- A gantry's upper frame is set down on its front beam at three places and bolted there on site. This is the upper half of each joint.
- Above: a 200 mm wide box beam, centred on the joint and joined to the part for good in the shop.
- Below: a plate 360 mm long and 340 mm wide, 20 mm thick, with four 18 mm holes at 280 × 270 mm. The 270 mm is across the beam.
- Fitters work from below, on ladders, with one hand free.
- Loads per joint: 5 kN down, and 2.5 kN across the beam, acting 280 mm above the joint.
- 18 a year.

The sideways push tips the joint with 2.5 kN × 0.28 m = 0.7 kN m. Over bolts 270 mm apart that is 2.6 kN, or 1.3 kN on each of two bolts.

The pad is a 360 × 340 mm plate of 20 mm S235, the same outline as the plate below, so the edges show at once whether the joint is lined up. Its four holes are tapped M16. A fitter then drives each bolt from below and nobody has to hold a nut above. The 20 mm thickness gives the threads 1.25 diameters.

The bolts stand 35 mm outside the beam's faces. Bending there is 2.6 kN × 35 mm = 91 N m, about 4 MPa, so the thread decides the thickness. The plate is laser cut with 10 mm corners and then tapped.

The model, in CadQuery:

```python
"""Seat pad."""

import cadquery as cq

PLATE = 20
SEAT = (360, 340)
SEAT_HOLES = (280, 270)


result = (
    cq.Workplane("XY")
    .box(*SEAT, PLATE, centered=(True, True, False))
    .edges("|Z")
    .fillet(10)
    .faces(">Z")
    .workplane()
    .rarray(*SEAT_HOLES, 2, 2)
    .hole(16)
)
```
